- Hangs a gearmotor under the deck of a small robot car. One stands on each side of the gearmotor, and through screws clamp all three.
- Datum: midway between the two M3 screws, which lie 17.5 apart, one above the other.
- The gearmotor's top is 11.25 above the datum and touches the deck's underside. The deck is 2.5 thick.
- The deck has an opening 10.4 long for the bracket, which is dropped in from above: a slot 2.9 wide on the inboard side, a notch open to the deck's edge on the wheel side.
- On the wheel side, the tyre is 5.4 from the gearmotor's face; a screw head 1.65 high must fit in that gap too.
- The floor is 32.5 below the datum.
- Pull: 4 N, from the wheel's overhang.
- Indoor use; 40,000 a year.

A flat T does the whole job: it drops through the slot, hangs by its head and needs no fastener in the deck. It is laser-cut from 2.5 mm acrylic. With the screw head it takes 4.15 of the 5.4 mm beside the tyre.

The stem is 10 wide, with 0.4 of play in the slot. The head is 15 wide and 3 high, so it rests on 2.3 mm of deck at each side. Its underside lies 13.75 above the datum: half the gearmotor's height plus the deck.

Two 3.2 holes take the screws. At a hole, (10 - 3.2) x 2.5 = 17 mm² remains, and 4 N gives 0.24 MPa. Below the lower hole 2.7 mm of sheet is left, and the foot ends 19 mm over the floor. The corners at the foot and along the top are rounded to 1 mm. The corners under the head stay sharp, which this low stress allows.

The model, in FreeCAD:

```python
"""Motor bracket. A T that hangs by its head from the deck; the origin lies between its two holes"""

import FreeCAD as App
import Part
from FreeCAD import Vector

M3_HOLE = 3.2
CASE_H = 22.5
FIXING_PITCH = 17.5
SHEET = 2.5
BRACKET_W = 10
BRACKET_HEAD = (15, 3)
BRACKET_FOOT = 4.3

neck, foot = CASE_H / 2 + SHEET, -FIXING_PITCH / 2 - BRACKET_FOOT
top = neck + BRACKET_HEAD[1]

bracket = Part.makeBox(BRACKET_W, neck - foot, SHEET, Vector(-BRACKET_W / 2, foot, 0))
head = Part.makeBox(*BRACKET_HEAD, SHEET, Vector(-BRACKET_HEAD[0] / 2, neck, 0))
bracket = bracket.fuse(head).removeSplitter()

corners = [
    e for e in bracket.Edges
    if e.BoundBox.ZLength > SHEET / 2
    and min(abs(e.CenterOfMass.y - foot), abs(e.CenterOfMass.y - top)) < 0.01
]
bracket = bracket.makeFillet(1, corners)

for y in (-FIXING_PITCH / 2, FIXING_PITCH / 2):
    bracket = bracket.cut(Part.makeCylinder(M3_HOLE / 2, SHEET + 2, Vector(0, y, -1)))

result = bracket
Part.show(result)
```
